In our pipette the volume is set by a stainless spindle, M5 x 0.4, that screws through this nut. The nut must not turn, and it goes down and up with the spindle at each press, 10 mm at most.

Datum is the underside of the ledge that stops it at the top. The ledge has an 8 mm hole. The bore below is 16.4 mm in diameter and opens slightly downward. Two opposite ribs run down it: at the ledge they are 2.1 mm wide with their edges 6.6 mm from the axis, and 16 mm lower 1.8 mm wide at 6.76 mm.

At the top setting, the spindle's hexagon shoulder stands 12.2 mm below the ledge. It must strike the nut half a turn further up. A user may then twist with 350 N mm. The return spring pushes up with 4 to 7 N. No oil; 50,000 a year.

The nut has to slide, resist turning and end the screw's travel. Acetal slides dry on both the ribs and the steel thread. The body is moulded, then drilled and tapped, since a 0.4 mm pitch is too fine to mould.

Half a turn is 0.2 mm, so the nut is 12.2 − 0.2 = 12 mm high. The full height is threaded, which also keeps the spindle straight.

Only the top 3 mm is a wide flange, 15.8 mm in diameter, which lands on the ledge; below it the body is about 8.5 mm. Two slots, 2.3 mm wide, run on the ribs with 0.1 mm a side at the ledge, where the volume is set. At 350 N mm each rib takes 350 / (2 × 7.2) = 24 N on about 3.9 mm², or 6 MPa, which acetal bears easily.

A flat on the flange takes the gate, so its stub stays inside the round outline.

The model, in CadQuery:

```python
"""Travelling nut. Z = 0 is its lower end; with the nut up, the ledge's underside is at Z = NUT_H."""

import cadquery as cq

SCREW_D = 5
NUT_H = 12
NUT_FLAT = 7.5

bore = SCREW_D
draft = 0

nut = (
    cq.Workplane("XZ")
    .polyline([
        (bore / 2, 0),
        (4.2, 0),
        (4.3, NUT_H - 3),
        (7.9, NUT_H - 3),
        (7.9, NUT_H),
        (bore / 2 + draft * NUT_H, NUT_H),
    ])
    .close()
    .revolve(360, (0, 0, 0), (0, 1, 0))
)
notches = cq.Workplane("XY").polarArray(8, 90, 360, 2).rect(3.1, 2.3).extrude(NUT_H)
flat = cq.Workplane("YZ", origin=(NUT_FLAT, 0, 0)).rect(20, 3 * NUT_H).extrude(5)

result = nut.cut(notches).cut(flat)
```
